- Fixed upright spindle for the thumb roller of a lighter.
- Datum: floor of the roller's recess, z up, mm.
- Below: blind seat Ø2.05, 3 deep.
- Roller: reamed bore Ø2.03 from z 0.3 to 16.1, then Ø2.2 up to z 22.
- Above: an arm from z 22.3 to 23.5 with a Ø1.55 through hole, fitted last, from above.
- The axle must stay in without a fastener of its own.
- Thumb load: 30 N sideways at z 8.25. The roller turns on it by hand, greased.
- Some petrol vapour; 2,000 a year.

The arm goes on last, so it can do the retaining. I turn the top 1.3 mm down to a 1.5 journal, and the shoulder that this leaves lies 0.1 under the arm. The axle drops into its seat and cannot rise again.

The shank is 2.0 ground bar in 303 stainless, used as it comes for the running surface. Only the journal and the end chamfers are turned, which leaves little slender overhang in the lathe.

The stiff roller passes 30 N to the shank as about 15 N at each end of its bore. The arm then takes 11 N, 6.8 above the bore's upper end. That is 73 N mm, or 93 MPa in the 2 mm section, well under the steel's yield. The chamfers of 0.15 help both ends into their holes.

The model, in FreeCAD:

```python
"""Axle. Here z = 0 lies 16.5 mm (NOTCH_H) above the floor of the roller's recess."""

import FreeCAD as App
import Part
from FreeCAD import Vector

NOTCH_H = 16.5
LEAD_IN = 0.3
AXLE_D = 2
AXLE_FOOT = 3
JOURNAL_D = 1.5
AXLE_PLAY = 0.1
BLOCK_H = 7
UPPER_ARM = 1.2
JOURNAL_Z = BLOCK_H - UPPER_ARM - AXLE_PLAY


def turned(*profile):
    """A solid of revolution about z from its (diameter, z) corners."""
    points = [Vector(d / 2, 0, z) for d, z in profile]
    face = Part.Face(Part.makePolygon(points + points[:1]))
    return face.revolve(Vector(0, 0, 0), Vector(0, 0, 1), 360)


def axle_profile():
    """Journal, shoulder and shank, from the top down; both ends are chamfered."""
    edge, foot = LEAD_IN / 2, -NOTCH_H - AXLE_FOOT
    return [
        (JOURNAL_D - LEAD_IN, BLOCK_H),
        (JOURNAL_D, BLOCK_H - edge),
        (JOURNAL_D, JOURNAL_Z),
        (AXLE_D, JOURNAL_Z),
        (AXLE_D, foot + edge),
        (AXLE_D - LEAD_IN, foot),
    ]


result = turned((0, BLOCK_H), *axle_profile(), (0, -NOTCH_H - AXLE_FOOT))
Part.show(result)
```
